- Carries cables in the dry drive room of a wafer saw, in a hall at 18 to 30 °C.
- Each saw has three, so 90 a year are needed. Two stand upright as the sides of a cable rack, and one lies level between a cast wall and a cabinet.
- In every place it bridges 860 mm between two parallel faces, each at least 168 mm wide.
- At one end it is fixed to cast iron, from its own side. Under the two upright ones, 5 mm of other sheet lies between foot and iron, and the same screws pass through it. At the other end the screws come from beyond a sheet of 2 to 2.5 mm.
- Four lanes of cable run side by side, 32 mm apart. The thickest cable is 26 mm across.
- The cables must be held at least every 160 mm, and must not rub on the part's long cut edges.

The span is 860 mm in all three places, so one part can serve them all. It is laser-cut and folded from galvanised sheet, which needs no further coating in a dry room.

The cables lie on a face of 180 x 860 mm. Its long edges are folded 18 mm away from them, so they meet a round bend instead of a cut edge, and the rims stiffen the span. Five rows of slots, 140 mm apart, take the cable ties. Each row has five slots at 32 mm, one on either side of every lane.

A foot 90 mm deep is folded back at each end, with two holes 100 mm apart. One foot has clearance holes for M6 screws into the iron. The other is tapped M6, because its screws come through the neighbouring sheet, and so it needs no loose nuts. The sheet is 3 mm thick, which gives that thread three pitches.

The part in CadQuery (millimetres):

```python
"""Cable chute."""

import cadquery as cq

FRAME_L = 930
BACK_PAD = 70
LANE_PITCH = 32
TIE_SLOT = (5, 8)
RACK_X = (610, 790)
RACK_Y = 570
RACK_HALF = 660
RACK_T = 3
RACK_RIM = 18
CHUTE_L = FRAME_L - BACK_PAD  # from the front wall to the cabinet
SIDE_TIE_PITCH = 140
SCREW_D, SCREW_HOLE = 6, 6.6  # M6, tapped and clear

width = RACK_X[1] - RACK_X[0]
height, foot = CHUTE_L, RACK_HALF - RACK_Y
back = 2 * RACK_T  # from the outside to the start of a bend
ear = RACK_T - 0.2  # closes the corners above the relief
RACK_HOLES = [(x, foot - 25) for x in (-50, 50)]


def folded(plane, across, rise, run):
    """A sheet with two opposite edges folded up, inside radius RACK_T, drawn out by run about the chute's middle."""
    t, half = RACK_T, across / 2
    return (
        cq.Workplane(plane, origin=(0, height / 2, 0))
        .moveTo(-half, rise)
        .vLineTo(back)
        .tangentArcPoint((back, -back))
        .hLineTo(half - back)
        .tangentArcPoint((back, back))
        .vLineTo(rise)
        .hLineTo(half - t)
        .vLineTo(back)
        .tangentArcPoint((-t, -t))
        .hLineTo(back - half)
        .tangentArcPoint((-t, t))
        .vLineTo(rise)
        .close()
        .extrude(run / 2, both=True)
    )


# The sheet with its feet at the ends and its rims along the sides
side = folded("YZ", height, foot, width - 2 * back).union(
    folded("XZ", width, RACK_RIM, height - 2 * back)
)

# The flanges reach into the corners above the relief
upper = cq.Workplane("XY", origin=(0, height / 2, 3 * RACK_T))
side = side.union(
    upper.rarray(1, height - RACK_T, 1, 2)
    .rect(width - 2 * back + 2 * ear, RACK_T)
    .extrude(foot - 3 * RACK_T)
).union(
    upper.rarray(width - RACK_T, 1, 2, 1)
    .rect(RACK_T, height - 2 * back + 2 * ear)
    .extrude(RACK_RIM - 3 * RACK_T)
)

# Rows of tie slots: one on each side of every lane
slots = [
    (k * LANE_PITCH, v)
    for v in range(SIDE_TIE_PITCH, height - 100, SIDE_TIE_PITCH)
    for k in range(-2, 3)
]
side = side.cut(
    cq.Workplane("XY").pushPoints(slots).rect(*TIE_SLOT).extrude(2 * RACK_T, both=True)
)

# Clearance holes in the lower foot, tapped holes in the upper one
side = side.cut(
    cq.Workplane("XZ")
    .pushPoints(RACK_HOLES)
    .circle(SCREW_HOLE / 2)
    .extrude(2 * RACK_T, both=True)
).cut(
    cq.Workplane("XZ", origin=(0, height, 0))
    .pushPoints(RACK_HOLES)
    .circle(SCREW_D / 2)
    .extrude(2 * RACK_T, both=True)
)

result = side
```
